The hub joins a mixer's crank arm to its input shaft and lets the crank be taken off by hand. From the shaft's outer end, the datum, a square 15.8 mm across flats runs back 28 mm, its corners cut to a 19.92 mm circle. A groove 8 mm wide and 12 mm in diameter is centred at 16 mm. An M6 × 20 wing screw reaches into it. The arm is an 8 mm stainless plate with a 30.2 mm hole, its outer face level with the shaft's end. A fixed sleeve on the gear cover begins at 29 mm. Allow for 25 N m either way, wet hands and wash water. 1,500 a year.

Torque and retention are kept apart. A 16 mm square hole takes the 25 N m, and the wing screw only stops the hub from sliding off, so a screw tightened by fingers is enough.

The hub is 28 mm long, the whole length of the square, and ends 1 mm short of the fixed sleeve. Its first 8 mm are a 30 mm spigot that fills the arm's hole; the rest is 34 mm across, so the arm rests on a shoulder while it is welded. At the square's corners the spigot still has 3.7 mm of wall.

The M6 thread enters from one side, 16 mm from the outer face, in line with the groove.

It is turned from 304 bar to suit the arm's weld and the wet. The square goes right through, so it can be broached.

The part in CadQuery (millimetres):

```python
"""Crank hub. The square drives the pinion shaft; the wing screw bears in its groove."""

import cadquery as cq

M6 = 6
BREAK = 0.5  # chamfer on turned edges
SQUARE = 16
HUB_D = 34
HUB_L = 28
HUB_SPIGOT = 30
HUB_SCREW = 16
ARM_T = 8


def turned(profile):
    """A solid about z, from corners (diameter, z)."""
    return (
        cq.Workplane("XZ")
        .polyline([(d / 2, z) for d, z in profile])
        .close()
        .revolve(360, (0, 0, 0), (0, 1, 0))
    )


def hub_outside():
    return [(HUB_SPIGOT - 2 * BREAK, 0), (HUB_SPIGOT, BREAK), (HUB_SPIGOT, ARM_T), (HUB_D, ARM_T), (HUB_D, HUB_L - 1), (HUB_D - 2, HUB_L)]


hub = turned([(0, 0), *hub_outside(), (0, HUB_L)])
hub = hub.cut(cq.Workplane("XY").rect(SQUARE, SQUARE).extrude(HUB_L))
hub = hub.cut(cq.Workplane("YZ", origin=(0, 0, HUB_SCREW)).circle(M6 / 2).extrude(HUB_D))

result = hub
```
